This pipe carries water from a cannon's pan joint to its tilt joint. Datum: riser flange centre; z up, −y forward. Angles at the tilt joint are elevations.

- Bore 50, 20 bar; 5.5 kN parts each joint
- Pan housing: top z 89, bore 86, 1.5 mm O-ring; M6 at angle/radius 25°/67, 84°/53, 118°/53, 148°/51, 283°/51
- Pan spigot: lands 59.6, then 58.6 from z 91.7 to 100.5; O-rings z 87, 97
- Tilt axis: y −64, z 210, along x
- Tilt bearings: 78 outside, x −44 to −71; circlip behind, 72 across
- Elbow spigot: same lands, step x −85.7, end −94.5; O-rings x −81, −91
- Retainer at x −42: pilot 77.9, M4 on 86.5 circle at 4.5°, 124.5°, 184.5°, 244.5°, 304.5°
- Gearbox bracket at x 42: M6 at y/z −12.1/125.7, −18.4/135.9, −24.7/146.1
- Cover screw: M5, x −105, z 210, face y −111
- Leaks must show outside
- Room to x −180; 1,200 yearly

The pipe leaves upward, must end pointing inward along the tilt axis, and has a bearing socket at one end and a deck at the other. Welded from tube bends, it would distort just where the seats must line up. Lost-wax casting in 304 gives pipe, deck, socket, bracket pad and cover boss in one piece; the seats are then bored.

The centreline kinks 32° forward to aim at the tilt axis, bends outward on R33 and returns on R40. It reaches x −165, within the room. The 5 mm wall sees 2 MPa × 25 / 5 = 10 MPa where the pipe is straight. On the inside of the R33 bend it sees 2 MPa × (33² − 8²) / (8² − 3²) = 37 MPa, well below the 200 MPa or so at which 304 yields.

The deck is 8 mm thick with an ear at each screw, which carries 5.5 / 5 = 1.1 kN on average. A pilot under it centres the pipe in the housing and holds the O-ring.

Each socket steps from 60 to 59 mm with a sloped lead-in between its O-rings. A 2.5 mm weep hole there lets a leak out before it passes the second ring.

The part in CadQuery (millimetres):

```python
"""Waterway."""

import math
import cadquery as cq

TILT_Y, TILT_Z = -64, 210
LEAN = 25.5
ELEVATION = 90 - LEAN
BORE, PIPE_D = 50, 60
HOUSING_BORE, BEARING_W = 78, 10  # 71812, angular contact, back to back: each pair stands as wide as 49 against the recoil
SPACER_W = 7
BEARING_PAIR = 2 * BEARING_W + SPACER_W
LIP_D = 73
SEAL_BORE, BARRIER_BORE, WEEP_D = 59, 60, 2.5  # what passes the seal drips from the weep hole; the barrier's wider bore lets the seal by that hole uncut
SEAL_START = 4.5
WEEP_AT = 14.7
SEAL_STEP = 16
SPIGOT_END = 23.5
TILT_SHOULDER = 44
END_GAP = 1
FACE_W = 14
TUNNEL_H = 38
WHEEL_ROOM_D = 86
CASE_TOP = TUNNEL_H / 2
CASE_GROOVE = (14.5, 16.5, 83.6)
WHEEL_Z, PAN_WORM_AT = 70, 25
PAN_CLIP = WHEEL_Z + FACE_W / 2
HUB_D = 68
EARS = [(PAN_WORM_AT, 67), (84, 53), (118, 53), (148, 51), (283, 51)]  # angle, radius
EAR_R = 6.5
DECK_Z, DECK_T, DECK_D = WHEEL_Z + CASE_TOP, 8, 94
KINK_Z, KINK_R, BEND_R, RETURN_X = DECK_Z + DECK_T, 32, 33, -95
KINK = math.degrees(math.atan2(-TILT_Y - KINK_R, TILT_Z - KINK_Z) + math.asin(KINK_R / math.hypot(-TILT_Y - KINK_R, TILT_Z - KINK_Z)))  # aims the S-bend at the tilt axis
PILOT_H, PAN_WEEP_AT, TILT_WEEP_AT = 2, 235, -70
SOCKET_D, SEAL_HUB_D, SOCKET_FACE = 94, 68, TILT_SHOULDER - PILOT_H
RETAINER_PCD = 86.5
RETAINER_SCREWS_AT = [ELEVATION + 60 * k for k in range(1, 6)]
PAD_X, PAD_T, PAD_BOLTS = 42, 14, (14, 26, 38)
WALL = 3
RECESS_D = 13
FRONT_SCREW = (-105, TILT_Z, -114)
PITCHES = {3: 0.5, 4: 0.7, 5: 0.8, 6: 1, 8: 1.25, 10: 1.5}
X, Y, Z = cq.Vector(1, 0, 0), cq.Vector(0, 1, 0), cq.Vector(0, 0, 1)


def tan(degrees):
    return math.tan(math.radians(degrees))


def polar(radius, degrees, z=0):
    return cq.Vector(radius * math.cos(math.radians(degrees)), radius * math.sin(math.radians(degrees)), z)


def facing(at, way, x_dir):
    """The place of a screw or fitting whose own +Z looks along way."""
    return cq.Location(cq.Plane(at, x_dir, way))


def room(steps):
    """A stepped bore about Z from its (radius, height) corners."""
    points = [(0, steps[0][1]), *steps, (0, steps[-1][1])]
    return cq.Workplane("XZ").polyline(points).close().revolve(360, (0, 0, 0), (0, 1, 0))


def drilled(d, depth, thread=0, point=140):
    """What a drill takes away along +Z. With thread the hole is tapped that deep."""
    r = d / 2
    core = round(d - PITCHES[d] + 0.01, 1) / 2 if thread else r
    tapped = [(r, thread), (core, thread)] if thread else []
    points = [(0, -0.5), (r, -0.5), *tapped, (core, depth), (0, depth + core / tan(point / 2))]
    return cq.Workplane("XZ").polyline(points).close().revolve(360, (0, 0, 0), (0, 1, 0)).val()


TILT_ORIGIN = cq.Vector(0, TILT_Y, TILT_Z)
TILT_SWIVEL = cq.Location(cq.Plane(TILT_ORIGIN, -Y, -X))  # z runs from the elbow into the socket; angles are elevations
KINK_WAY = cq.Vector(0, -tan(KINK), 1).normalized()
BEND_PLANE = cq.Plane(Z * KINK_Z + (Z + KINK_WAY) * (KINK_R * tan(KINK / 2)), X, X.cross(KINK_WAY))
BEND_RISE = (TILT_ORIGIN - BEND_PLANE.origin).Length


def seal_bores(clip):
    """The socket over a spigot's O-rings, from its mouth to the pipe; each bore has its lead-in."""
    mouth, step, floor = clip + SEAL_START + END_GAP, clip + SEAL_STEP, clip + SPIGOT_END + END_GAP
    ramp = (BARRIER_BORE - SEAL_BORE) / 2 / tan(30)
    return [(BARRIER_BORE / 2 + 1, mouth), (BARRIER_BORE / 2, mouth + 1.7), (BARRIER_BORE / 2, step), (SEAL_BORE / 2, step + ramp), (SEAL_BORE / 2, floor)]


def s_bend(diameter):
    """The pipe from the pan socket to the tilt socket: a kink forward, a bend outward, and the return."""
    def at(x, y):
        return BEND_PLANE.toWorldCoords((x, y, 0))

    path = cq.Wire.assembleEdges([
        cq.Edge.makeTangentArc(Z * KINK_Z, Z, at(0, 0)),
        cq.Edge.makeTangentArc(at(0, 0), KINK_WAY, at(-BEND_R, BEND_R)),
        cq.Edge.makeLine(at(-BEND_R, BEND_R), at(RETURN_X, BEND_R)),
        cq.Edge.makeTangentArc(at(RETURN_X, BEND_R), -X, at(RETURN_X, BEND_RISE)),
    ])
    return cq.Workplane("XY", origin=(0, 0, KINK_Z)).circle(diameter / 2).sweep(cq.Workplane(obj=path), transition="transformed")


DECK_PILOT_D, DECK_PILOT_FOOT = WHEEL_ROOM_D - 0.1, PAN_CLIP + SEAL_START + END_GAP
PAN_SOCKET_FLOOR = PAN_CLIP + SPIGOT_END + END_GAP
TILT_CLIP = TILT_SHOULDER + BEARING_PAIR
TILT_SEAL_START, TILT_SOCKET_FLOOR = TILT_CLIP + SEAL_START + END_GAP, TILT_CLIP + SPIGOT_END + END_GAP
TILT_SOCKET = [(HOUSING_BORE / 2 + 0.3, SOCKET_FACE), (HOUSING_BORE / 2, SOCKET_FACE + 0.5), (HOUSING_BORE / 2, TILT_CLIP), (LIP_D / 2, TILT_CLIP), (LIP_D / 2, TILT_SEAL_START), *seal_bores(TILT_CLIP)]
SHELL_HOLE_AT = cq.Vector(FRONT_SCREW[0], FRONT_SCREW[2] + WALL, TILT_Z)

# each hole's place and what is drilled there
WEEP_HOLES = [
    (place * facing(polar(d / 2, at, clip + WEEP_AT), polar(-1, at), Z), drilled(WEEP_D, (d - SEAL_BORE) / 2))
    for place, clip, d, at in ((cq.Location(), PAN_CLIP, DECK_D, PAN_WEEP_AT), (TILT_SWIVEL, TILT_CLIP, SEAL_HUB_D, TILT_WEEP_AT))
]
DECK_HOLES = [(cq.Location(polar(r, at, DECK_Z)), drilled(6.6, DECK_T)) for at, r in EARS]
SOCKET_HOLES = [(TILT_SWIVEL * cq.Location(polar(RETAINER_PCD / 2, at, SOCKET_FACE)), drilled(4, 12, thread=9.5)) for at in RETAINER_SCREWS_AT]
PAD_HOLES = [(facing(BEND_PLANE.toWorldCoords((PAD_X, up, 0)), -X, BEND_PLANE.zDir), drilled(6, 14, thread=11.5)) for up in PAD_BOLTS]
WATERWAY_SHELL_HOLE = (facing(SHELL_HOLE_AT, Y, X), drilled(5, 11, thread=8.5))


def waterway_casting():
    """The outside."""
    deck = cq.Workplane("XY", origin=(0, 0, DECK_Z)).circle(DECK_D / 2).extrude(DECK_T)
    for at, radius in EARS:
        middle = polar((radius + HUB_D / 2) / 2, at)
        deck = deck.union(
            cq.Workplane("XY", origin=(middle.x, middle.y, DECK_Z))
            .slot2D(radius - HUB_D / 2 + 2 * EAR_R, 2 * EAR_R, at)
            .extrude(DECK_T)
        )
    pan_socket = room([
        (DECK_PILOT_D / 2 - 0.5, DECK_PILOT_FOOT),
        (DECK_PILOT_D / 2, DECK_PILOT_FOOT + 0.5),
        (DECK_PILOT_D / 2, DECK_Z + 1),
        (SEAL_HUB_D / 2, DECK_Z + 1),
        (SEAL_HUB_D / 2, PAN_SOCKET_FLOOR + 1.5),
        (PIPE_D / 2 - 4, PAN_SOCKET_FLOOR + 7),
    ])
    tilt_socket = room([
        (SOCKET_D / 2, SOCKET_FACE),
        (SOCKET_D / 2, TILT_SEAL_START + 1),
        (SEAL_HUB_D / 2, TILT_SEAL_START + 7),
        (SEAL_HUB_D / 2, TILT_SOCKET_FLOOR + 1.5),
        (PIPE_D / 2 - 4, TILT_SOCKET_FLOOR + 8),
    ])
    pad = (
        cq.Workplane(BEND_PLANE)
        .polyline([(20, PAD_BOLTS[0] - 8), (PAD_X, PAD_BOLTS[0] - 8), (PAD_X, PAD_BOLTS[-1] + 8), (0, PAD_BOLTS[-1] + 8)])
        .close()
        .extrude(PAD_T / 2, both=True)
    )
    shell_boss = cq.Workplane("ZX", origin=SHELL_HOLE_AT.toTuple()).circle(RECESS_D / 2).extrude(21)
    return (
        s_bend(PIPE_D)
        .union(deck)
        .union(pan_socket)
        .union(tilt_socket.val().moved(TILT_SWIVEL))
        .union(pad)
        .union(shell_boss)
    )


groove_start, groove_end, groove_root = CASE_GROOVE
deck_groove = (
    cq.Workplane("XY", origin=(0, 0, WHEEL_Z + groove_start))
    .circle(groove_root / 2 + 5)
    .circle(groove_root / 2)
    .extrude(groove_end - groove_start)
)

waterway = (
    waterway_casting()
    .cut(s_bend(BORE))
    .cut(room(seal_bores(PAN_CLIP)))
    .cut(deck_groove)
    .cut(room(TILT_SOCKET).val().moved(TILT_SWIVEL))
)
for place, hole in [*DECK_HOLES, *SOCKET_HOLES, *PAD_HOLES, *WEEP_HOLES, WATERWAY_SHELL_HOLE]:
    waterway = waterway.cut(hole.moved(place))

result = waterway
```
